We need the main half of the shell for a pluggable network module, 100,000 a year. Measured from its stop shoulder and slim underside, it runs 47.5 mm back into a 14.0 x 8.95 cage, 13.3 to 13.8 wide and 8.4 to 8.7 high, open underneath for the last 10.4. A post 2.65 wide, 2.6 long and 0.65 high, its face 2.5 behind the shoulder, holds 90 N.

In front it houses an RJ45 opening, 11.9 x 6.8 clear with its floor at 2.1, above a release slider 4.9 wide and about 1.5 thick that moves 2.3. A handle, held shut and stopped when open, pulls with 30 N on a 2 mm pin 18.9 ahead and 0.65 below. The front may be 14.0 wide and 15 tall. A board 11.4 wide and 1.0 thick enters through the jack, its underside at 2.25; a cover closes the top from 7.45 up, screwed at 34.7 back and 3.7 either side. A 0.15 mm spring collar wraps the shell 5.5 to 10 behind the shoulder.

A plastic insert brings the jack's floor and contacts. Its tray, 8.7 wide with its underside at -0.3, ends 5.2 ahead of the shoulder; its frame closes side windows 3.55 to 10.15 back, which the cover's skirts fill from 6.1 up. A 0.1 mm shield spring lies in the jack's side walls between heights 4.6 and 8.6. The slider's return spring, 1.4 across with its axis 1.02 below, bears on the shell 5.2 ahead.

Box, post, jack and hinge in one piece at this volume point to die casting. Zinc fills walls of 0.6 to 0.9 mm; it is then nickel plated. The post's smallest full section is about 3.1 mm², so 90 N gives 29 MPa in shear.

A front slide forms jack, board passage and slider channel together, so all of them narrow rearward by 0.55 degrees a side. The jack starts 12.1 wide to keep 11.9 where the plug seats. The board rests on side ledges at 2.25, with two bosses at the same height for the cover's screws.

Two lugs carry the pin, drilled in line after casting. Their inner parts are cut away from just above the pin's axis to let the jack's insides pass; the closed outer ring, 0.85 wide, sees 15 / (2 x 0.75 x 0.85) = 12 MPa. The lugs' feet stop the open handle, and two blocks and barbed prongs on the nose stop and hold it shut. The collar gets a recessed seat with pockets for its fingers and a slot in the floor for its ends.

The part in CadQuery (millimetres):

```python
"""Body."""

import cadquery as cq
from math import radians, sin, tan

LENGTH, HEIGHT, WIDTH, REAR_WIDTH = 47.5, 8.55, 13.65, 13.4
BLEND = (11.6, 14.2)  # the sides ease from one width to the other
SEAM, COVER_FRONT, BRIDGE_X, BRIDGE_TOP = 7.45, 0.7, 45.4, 8.4
TOP_CHAMFER, LOW_CHAMFER, EDGE_R = 1, (4, 1), 0.12
WINDOW_X, WINDOW_Z, WINDOW_R = (3.55, 10.15), (2.95, 6.1), 0.4
POST_X, POST_L, POST_W, POST_H = 2.5, 2.6, 2.65, 0.65  # SFF-8432 latch post
POST_RAMP = (0.2, 1.8)  # its top and foot, from the post's face
OPEN_X, INSIDE, THROAT, FLOOR, LEDGE_Y, BRIDGE_LOW = 37.1, 11.9, 11.6, 0.8, 5.2, 6.9
LINTEL_X, LINTEL_LOW, DECK_END = (-0.85, 2), 6.8, 15.2
WALL, DRAFT, SHUT_OFF, PLAY, GAP = 0.8, 0.55, 4, 0.05, 0.1
SLOPE = tan(radians(DRAFT))
FRONT, NOSE_LOW, NOSE_TOP = -16.6, -2.6, 11
JACK_W, JACK_Z, LATCH_W, LATCH_TOP, KEY_W = 12.1, (2.1, 9), 6.55, 10.4, 4.06
CATCH_X = FRONT + 2.3
NOTCH_END = FRONT + 5.9
LATCH_END = FRONT + 11
POCKET_W, POCKET_LOW, POCKET_END = 8.8, -0.3, -5.2  # the insert's seat
STOP_Y, STOP_W, STOP_Z = 4.5, 2, (JACK_Z[1], 10.05)
SHIELD_Z = (4.6, 8.6)
GROOVE = 0.15
PIVOT_X = -18.9
PIVOT_Z = -0.65
HUB_R = 1.95
BAIL_BACK = 1.9
PIN_HOLE = 2.1
LUG_ROOT = 0.35
LUG_R, LUG_Y = 1.8, (2.85, 5.25)
LIP_ANGLE = 38
SWING = 85
CAM_THROW = 1.7
CAM_X = -CAM_THROW * sin(radians(SWING / 2))
TRAVEL = -2 * CAM_X
STROKE = TRAVEL + 0.25  # the bail meets its stop before the slider meets its own
SILL = PIVOT_Z + LUG_R  # the jack's core draws out over the lugs
DECK = SILL + (LINTEL_X[1] - FRONT) * SLOPE  # the floor under the cable side
PRONG_X, PRONG_Y, PRONG_BARB = -0.3, (4.5, 5.5), (0.5, 5.75)  # tip, neck and crest
DETENT_SLOPE = tan(radians(12))
SLIDER_LOW = -1.65
HEEL_X = -16.4
CHANNEL_W, CHANNEL_LOW, RIB_Z, RIB_H = 5.5, -1.9, -0.85, 2.1
SPRING_D = 1.4
COLLAR_T, BAND_H = 0.15, 8.7  # flush at the sides, and no higher than SFF-8432 lets the shell be
COLLAR_R = 0.6  # round bends
SEAT_Y, SEAT_Z = WIDTH / 2 - COLLAR_T, BAND_H / 2 - COLLAR_T  # the shell under the band, from its middle
BAND_X = (5.5, 10)
KNEE_X = 2.5
FINGER_W = 2
FINGER_PITCH = 2.85
SLIM_W = 1.75  # the outer side fingers keep off the band's bends
HOOK_Y = 0.55
ROOT_X, FLAT_W, LOW_FINGER = 6.5, 12, (4.2, 3)  # the fingers above and below are longer
EDGE_L = 0.7
EDGE_DROP = 0.2
RELIEF, SIDE_RELIEF, BEARING = 0.42, 0.23, 0.9  # the fingers bear on the seat at their roots, and swing into pockets
TOP_FINGERS = [(n * FINGER_PITCH, SLIM_W) for n in (-1.5, -0.5, 0.5, 1.5)]  # place and width
LOW_FINGERS = [(side * LOW_FINGER[0], LOW_FINGER[1]) for side in (-1, 1)]
SIDE_FINGERS = [(0, FINGER_W)] + [(side * (FINGER_PITCH - (FINGER_W - SLIM_W) / 2), SLIM_W) for side in (-1, 1)]
TOP, UNDERSIDE, *FLANKS = [cq.Location((0, 0, HEIGHT / 2), (1, 0, 0), angle) * cq.Location((0, 0, seat))
                           for angle, seat in ((0, SEAT_Z), (180, SEAT_Z), (90, SEAT_Y), (-90, SEAT_Y))]  # z points out of the seat
BOARD_Z = 2.25
BOARD_T = 1
BOARD_TOP = BOARD_Z + BOARD_T
SCREWS = [(34.7, 3.7), (34.7, -3.7)]
SCREW_HOLE = 1.8
SCREW_SEAT = 1.4
BOSS_D = 3.2


def block(x, width, z, y=0):
    """A box between two x and two z, centred on y."""
    return cq.Workplane("XY", origin=(sum(x) / 2, y, sum(z) / 2)).box(x[1] - x[0], width, z[1] - z[0])


def slab(points, width, y=0):
    """An outline in x and z, as wide as given and centred on y."""
    return cq.Workplane("XZ", origin=(0, y + width / 2, 0)).polyline(points).close().extrude(width)


def trough(x, widths, z):
    """A prism along x that has one width at its foot and another at its top."""
    foot, top = widths[0] / 2, widths[1] / 2
    return (
        cq.Workplane("YZ", origin=(x[0], 0, 0))
        .polyline([(-foot, z[0]), (foot, z[0]), (top, z[1]), (-top, z[1])])
        .close()
        .extrude(x[1] - x[0])
    )


def core(width, z, end):
    """The room that a drafted core leaves between the nose's face and x = end."""
    return (
        cq.Workplane("YZ", origin=(FRONT, 0, sum(z) / 2))
        .rect(width, z[1] - z[0])
        .extrude(end - FRONT, taper=DRAFT)
    )


def jack_cores():
    """What the front slide leaves open in the nose."""
    shrink = (LINTEL_X[0] - FRONT) * SLOPE + PLAY
    return [core(JACK_W, (SILL, JACK_Z[1]), LINTEL_X[0]), core(JACK_W - GAP, (SILL, LINTEL_LOW), LINTEL_X[1]),
            core(POCKET_W, (POCKET_LOW, BOARD_TOP), POCKET_END), core(LATCH_W, (SEAM, LATCH_TOP), LATCH_END),
            core(JACK_W + 2 * GROOVE, (SHIELD_Z[0] - shrink, SHIELD_Z[1] + shrink), LINTEL_X[0])]


def on_flank(edge):
    """Whether an edge belongs to the outlines of the two outer sides."""
    center = edge.Center()
    return (min(abs(v.Y) for v in edge.Vertices()) > REAR_WIDTH / 2 - PLAY and abs(center.y) > 1
            and not (edge.Length() > 5 and min(abs(center.x - x) for x in (FRONT, *BLEND)) < 0.01))


def screw_cylinders(diameter, height):
    """A cylinder that stands on z = 0 at each screw."""
    return cq.Workplane("XY").pushPoints(SCREWS).circle(diameter / 2).extrude(height)


def collar_room():
    """What the collar's band, hooks and fingers take out of body and cover."""
    band = (BAND_X[0] - GAP, BAND_X[1] + GAP)
    seat = block(band, 2 * SEAT_Y, (HEIGHT / 2 - SEAT_Z, HEIGHT / 2 + SEAT_Z)).edges("|X").fillet(COLLAR_R)
    room = (
        block(band, WIDTH + 1, (-0.5, HEIGHT + 0.5))
        .cut(seat)
        .union(block(band, 2 * HOOK_Y, (-BOARD_Z, BOARD_Z)))
        .union(cq.Workplane("YZ", origin=(band[0], 0, 0)).polygon(4, 2 * (HOOK_Y + 0.45)).extrude(band[1] - band[0]))
    )
    edge = block((BAND_X[1], BAND_X[1] + EDGE_L + 2 * GAP), FLAT_W + GAP, (-EDGE_DROP - PLAY, 1))
    for face in (TOP, UNDERSIDE):
        room = room.union(edge.val().moved(face))
    sides = [*SIDE_FINGERS, (SEAT_Z, FINGER_W), (-SEAT_Z, FINGER_W)]  # the outer pockets run out over the edges
    for face, fingers, root, depth in ((TOP, TOP_FINGERS, ROOT_X, RELIEF), (UNDERSIDE, LOW_FINGERS, ROOT_X, RELIEF),
                                       *[(flank, sides, BAND_X[0], SIDE_RELIEF) for flank in FLANKS]):
        for y, width in fingers:
            pocket = slab([(COVER_FRONT - GAP, 1), (COVER_FRONT - GAP, -depth), (KNEE_X, -depth), (root - BEARING, 0),
                           (root, 0), (root, 1)], width + 2 * GAP, y)
            room = room.union(pocket.val().moved(face))
    return room


ramp = SEAM - WINDOW_Z[1]
body = slab([(FRONT, NOSE_LOW), (0, NOSE_LOW), (0, 0), (LENGTH - LOW_CHAMFER[0], 0), (LENGTH, LOW_CHAMFER[1]),
             (LENGTH, BRIDGE_TOP - TOP_CHAMFER), (LENGTH - TOP_CHAMFER, BRIDGE_TOP), (BRIDGE_X, BRIDGE_TOP),
             (BRIDGE_X, SEAM), (WINDOW_X[1] + ramp, SEAM), (WINDOW_X[1], WINDOW_Z[1]), (WINDOW_X[1], WINDOW_Z[0]),
             (WINDOW_X[0], WINDOW_Z[0]), (WINDOW_X[0], WINDOW_Z[1]), (WINDOW_X[0] - ramp, SEAM), (0, SEAM),
             (0, NOSE_TOP), (FRONT, NOSE_TOP)], WIDTH)
body = (
    body.edges("|Y")
    .edges(cq.selectors.BoxSelector((0, -WIDTH, WINDOW_Z[0] - PLAY), (BRIDGE_X, WIDTH, WINDOW_Z[0] + PLAY)))
    .fillet(WINDOW_R)
)
body = (
    body.edges("|Y")
    .edges(cq.selectors.BoxSelector((-PLAY, -WIDTH, -PLAY), (PLAY, WIDTH, HEIGHT)))
    .fillet(WINDOW_R / 2)
)
slimming = (  # slimmer rear
    cq.Workplane("XY", origin=(0, 0, NOSE_LOW))
    .moveTo(BLEND[0], WIDTH / 2)
    .spline([(BLEND[1], REAR_WIDTH / 2)], tangents=[(1, 0), (1, 0)], includeCurrent=True)
    .lineTo(LENGTH, REAR_WIDTH / 2)
    .lineTo(LENGTH, WIDTH)
    .lineTo(BLEND[0], WIDTH)
    .close()
    .extrude(NOSE_TOP - NOSE_LOW)
    .mirror("XZ", union=True)
)
body = body.cut(slimming)
body = body.edges().filter(on_flank).fillet(EDGE_R)

# Channel with deck, floor, board ledges, rear wall and screw bosses
parting = cq.Plane(origin=(BRIDGE_X, 0, BRIDGE_LOW), xDir=(0, 1, 0), normal=(1, 0, -tan(radians(SHUT_OFF))))
behind = cq.Workplane(parting).rect(2 * LENGTH, 2 * LENGTH).extrude(LENGTH)
throat = trough((LINTEL_X[1], WINDOW_X[0]), (THROAT - GAP, THROAT + PLAY), (0, SEAM))
channel = trough((WINDOW_X[0], BRIDGE_X), (INSIDE, INSIDE + 2 * SEAM * SLOPE), (0, SEAM))
mouth = trough((OPEN_X, LENGTH), (INSIDE + 2 * BRIDGE_LOW * SLOPE, INSIDE), (0, BRIDGE_LOW))
body = body.cut(throat).cut(channel.cut(behind)).cut(mouth.intersect(behind))
body = body.union(block((LINTEL_X[1], OPEN_X), INSIDE + WALL, (0, BOARD_Z)))
body = body.cut(slab([(LINTEL_X[1], DECK), (DECK_END, DECK), (DECK_END + 1, FLOOR), (OPEN_X - WALL, FLOOR),
                      (OPEN_X - WALL, BOARD_Z), (LINTEL_X[1], BOARD_Z)], 2 * LEDGE_Y))
body = (
    body.union(screw_cylinders(BOSS_D + 2 * WALL, BOARD_Z))
    .cut(block((LINTEL_X[1], OPEN_X), 2 * LEDGE_Y, (BOARD_Z - 0.2, BOARD_Z)))
    .union(screw_cylinders(BOSS_D, BOARD_Z))
    .cut(screw_cylinders(SCREW_HOLE, BOARD_Z))
    .cut(screw_cylinders(BOSS_D + 0.2, SCREW_SEAT))
)

# Jack, the board's way in, the insert's seat, the latch notch and the shield spring's grooves
for room in jack_cores():
    body = body.cut(room)
body = body.cut(block((FRONT, CATCH_X), KEY_W, (JACK_Z[1], NOSE_TOP)))
body = body.cut(block((CATCH_X, NOTCH_END), LATCH_W - 2 * (NOTCH_END - FRONT) * SLOPE, (JACK_Z[1], NOSE_TOP)))

# Slider channel with its end stop and the rib that seats the spring
body = (
    body.cut(core(CHANNEL_W, (CHANNEL_LOW, -FRONT * SLOPE), 0))
    .cut(block((0, WINDOW_R), CHANNEL_W + 2 * FRONT * SLOPE, (CHANNEL_LOW, 0)))
    .cut(block((FRONT, HEEL_X + STROKE), CHANNEL_W - GAP, (NOSE_LOW, SLIDER_LOW)))
)
rib = (
    cq.Workplane("YZ", origin=(0, 0, RIB_Z))
    .rect(SPRING_D + PLAY, RIB_H)
    .extrude(POCKET_END, taper=DRAFT)
)
body = body.union(rib)

# Hinge lugs; the open bail's crossbar lands on their feet
foot = (-HUB_R, HUB_R / tan(radians(SWING + LIP_ANGLE)))
low, root, neck = NOSE_LOW - PIVOT_Z, FRONT - PIVOT_X, LUG_ROOT - PIVOT_Z
lug_w = LUG_Y[1] - LUG_Y[0]
lugs = (
    cq.Workplane("XZ", origin=(PIVOT_X, LUG_Y[1], PIVOT_Z))
    .polyline([(-HUB_R, low), (root, low), (root, neck), (BAIL_BACK, neck), (BAIL_BACK - LUG_R + neck, LUG_R), (0, LUG_R),
               (0, 0), foot])
    .close()
    .extrude(lug_w)
    .moveTo(0, 0)
    .circle(LUG_R)
    .extrude(lug_w)
    .moveTo(0, 0)
    .circle(PIN_HOLE / 2)
    .cutBlind(lug_w)
    .mirror("XZ", union=True)
)
body = body.union(lugs)
body = body.cut(block((PIVOT_X - HUB_R, FRONT), POCKET_W, (POCKET_LOW, BOARD_Z)))  # the insert's way in
body = (
    body.edges("|Y")
    .edges(cq.selectors.BoxSelector((PIVOT_X + LUG_R, -WIDTH, LUG_ROOT - 0.01), (FRONT + PLAY, WIDTH, LUG_ROOT + 0.01)))
    .fillet(0.25)
)
for y in (STOP_Y, -STOP_Y):  # stops for the shut bail
    body = body.union(block((PIVOT_X + BAIL_BACK, FRONT), STOP_W, STOP_Z, y))
neck_x = PRONG_BARB[0] + (PRONG_BARB[1] - PRONG_Y[1]) / DETENT_SLOPE
prongs = (  # prongs of the detent
    cq.Workplane("XY", origin=(PIVOT_X, 0, STOP_Z[0]))
    .polyline([(PRONG_X, PRONG_Y[0]), (BAIL_BACK, PRONG_Y[0]), (BAIL_BACK, PRONG_Y[1]), (neck_x, PRONG_Y[1]), PRONG_BARB,
               (PRONG_X, PRONG_Y[1] - GAP)])
    .close()
    .extrude(STOP_Z[1] - STOP_Z[0])
    .mirror("XZ", union=True)
)
body = body.union(prongs)

# Latch post: a triangle with a lead-in ramp and a low toe
post = (
    cq.Workplane("XY")
    .polyline([(POST_X, -POST_W / 2), (POST_X + POST_L, 0), (POST_X, POST_W / 2)])
    .close()
    .extrude(-POST_H)
    .cut(slab([(POST_X + POST_RAMP[0], -POST_H), (POST_X + POST_L, -POST_H), (POST_X + POST_L, -GAP),
               (POST_X + POST_RAMP[1], -GAP)], 2 * POST_W))
)
body = body.union(post)

# Under the collar: its seat, finger pockets, and the slot that its hooks snap into
body = body.cut(collar_room())

result = body
```
